This is the male half of the joint by which a drone's arm plugs into the body. Lengths count from the mouth of the body's socket, inward positive.

- Socket: 40 mm bore. Its key is 6 mm wide, with rounded ends, from 24 to 40 mm deep, its inner face 18.2 mm from the axis.
- The arm must stop against the socket's mouth. A hand-turned collar, 46.4 mm inside, presses it there with a lip of 41.5 mm bore.
- Arm tube: 38.9 mm bore, starting 2.6 mm outside the mouth, bonded on and secured by two M3 screws 10.5 mm outside the mouth.
- A connector carrier rests on the inner end, 40 mm deep, with a 35.7 mm skirt 8 mm long and two M3 screws 4 mm from that end.
- Both screw pairs sit 40 degrees either side of the point opposite the key.
- Seal ring: 37.5 x 1.5 mm.

Loads at the mouth: 21 N m bending, 9.7 N m twist. Rain and vibration. 800 a year.

Bending, twist, sealing and wiring all pass through a 40 mm circle, so the part is a thin tube with a different job along each stretch. I turn it from 6061-T6 tube, mill the key slot and anodise it.

The outside is 39.95 mm, 0.05 mm under the bore. A 45.8 x 2.5 mm flange stops on the mouth and gives the collar its face. Between the bearing zones the bore widens from 36 to 37.4 mm, which saves mass. Under the seal's groove the wall is 37.6 mm over a 35 mm bore; even with the full 21 N m there, that is 16 MPa.

The slot is 6.05 mm wide and flares by 2 mm a side, so it finds the key by feel. The twist puts about 510 N on the key, some 40 MPa on the 9.5 x 1.35 mm of its flank that bears. The ring's groove leaves 1.2 mm for a 1.5 mm cord, a squeeze of 20%, and lies near the flange, clear of the slot.

The 38.5 x 30 mm tail leaves 0.2 mm a side for epoxy. An inner ridge thickens it to 2.5 mm under the screws.

CAD program (build123d, mm):

```python
"""Spigot. Bonded into the arm tube. Its flared slot finds the key first, then the connectors meet, and the seal enters last.
Here z runs outward along the arm, and the socket's mouth lies at z = 17."""

import math
from build123d import *

GLUE = 0.2
TUBE_D = 40
BORE_D, SPIGOT_D, ENGAGED, MOUTH, FLANGE_D, FLANGE_T = 40, 39.95, 40, 17, 45.8, 2.5
STEM_BORE = 38.9
TAIL_L = 30
TAIL_BORE = 36.2
RIDGE_BORE = 33.4
WAIST_BORE = 35
NOSE_BORE = 36
CARRIER_L = 8
NOSE, SHOULDER = MOUTH - ENGAGED, MOUTH + FLANGE_T
NOSE_SCREW_Z = NOSE + CARRIER_L / 2
SPIGOT_SCREW_Z = SHOULDER + 8
CROSS_ANGLES = (-40, 40)
KEY_L = 16
KEY_SLOT_W = 6.05
KEY_FLARE = 2
KEY_FLARE_ANGLE = 30
KEY_SLOT_L = KEY_L + 0.5
KEY_FLARE_L = KEY_FLARE / math.tan(math.radians(KEY_FLARE_ANGLE))
GROOVE_D, GROOVE_Z, GROOVE_W = 37.6, 10.5, 2.1
SPIGOT_RECESS = (37.4, -6, 7)
SPIGOT_TAIL_R = STEM_BORE / 2 - GLUE
SPIGOT_OUTSIDE = [(SPIGOT_D / 2 - 0.5, NOSE), (SPIGOT_D / 2, NOSE + 1.4), (SPIGOT_D / 2, MOUTH), (FLANGE_D / 2 - 0.3, MOUTH), (FLANGE_D / 2, MOUTH + 0.5), (FLANGE_D / 2, SHOULDER - 1.5),
                  (FLANGE_D / 2 - 0.5, SHOULDER), (SPIGOT_TAIL_R, SHOULDER), (SPIGOT_TAIL_R, SHOULDER + TAIL_L - 0.5), (SPIGOT_TAIL_R - 0.5, SHOULDER + TAIL_L)]
SPIGOT_INSIDE = [(TAIL_BORE / 2 + 0.3, SHOULDER + TAIL_L), (TAIL_BORE / 2, SHOULDER + TAIL_L - 0.3), (TAIL_BORE / 2, SPIGOT_SCREW_Z + 5), (RIDGE_BORE / 2, SPIGOT_SCREW_Z + 3), (RIDGE_BORE / 2, SPIGOT_SCREW_Z - 3),
                 (WAIST_BORE / 2, SPIGOT_SCREW_Z - 5), (WAIST_BORE / 2, GROOVE_Z - 1), (NOSE_BORE / 2, GROOVE_Z - 2), (NOSE_BORE / 2, NOSE + 0.3), (NOSE_BORE / 2 + 0.3, NOSE)]
UP = (Align.CENTER, Align.CENTER, Align.MIN)


def radial(radius, angle, z):
    """A place on a round face about z, looking outward."""
    return Rot(0, 0, angle) * Pos(radius, 0, z) * Rot(0, 90, 0)


SPIGOT_SCREWS = [radial(TUBE_D / 2, a, SPIGOT_SCREW_Z) for a in CROSS_ANGLES]
NOSE_SCREWS = [radial(SPIGOT_D / 2 - 0.2, a, NOSE_SCREW_Z) for a in CROSS_ANGLES]


def half_section(points, plane=Plane.XZ):
    return plane * Face(Wire.make_polygon(points))


def recess(d, start, end):
    """Lightens a bore where nothing bears."""
    with BuildPart() as room:
        with Locations((0, 0, start)):
            Cylinder(d / 2, end - start, align=UP)
    return room.part


half = KEY_SLOT_W / 2
with BuildPart() as spigot:
    revolve(half_section(SPIGOT_OUTSIDE + SPIGOT_INSIDE), axis=Axis.Z)
    add(recess(*SPIGOT_RECESS), mode=Mode.SUBTRACT)
    with BuildSketch(Plane.XY.offset(GROOVE_Z)):
        Circle(BORE_D)
        Circle(GROOVE_D / 2, mode=Mode.SUBTRACT)
    extrude(amount=GROOVE_W, mode=Mode.SUBTRACT)
    with BuildSketch(Plane.YZ), Locations((0, NOSE)):
        SlotOverall(2 * KEY_SLOT_L, KEY_SLOT_W, rotation=90)
        Trapezoid(2 * (half + KEY_FLARE), KEY_FLARE_L, 90 - KEY_FLARE_ANGLE, align=(Align.CENTER, Align.MIN))
    extrude(amount=-BORE_D, mode=Mode.SUBTRACT)
    with Locations(SPIGOT_SCREWS + NOSE_SCREWS):
        Cylinder(3 / 2, 10, mode=Mode.SUBTRACT)

result = spigot.part
```
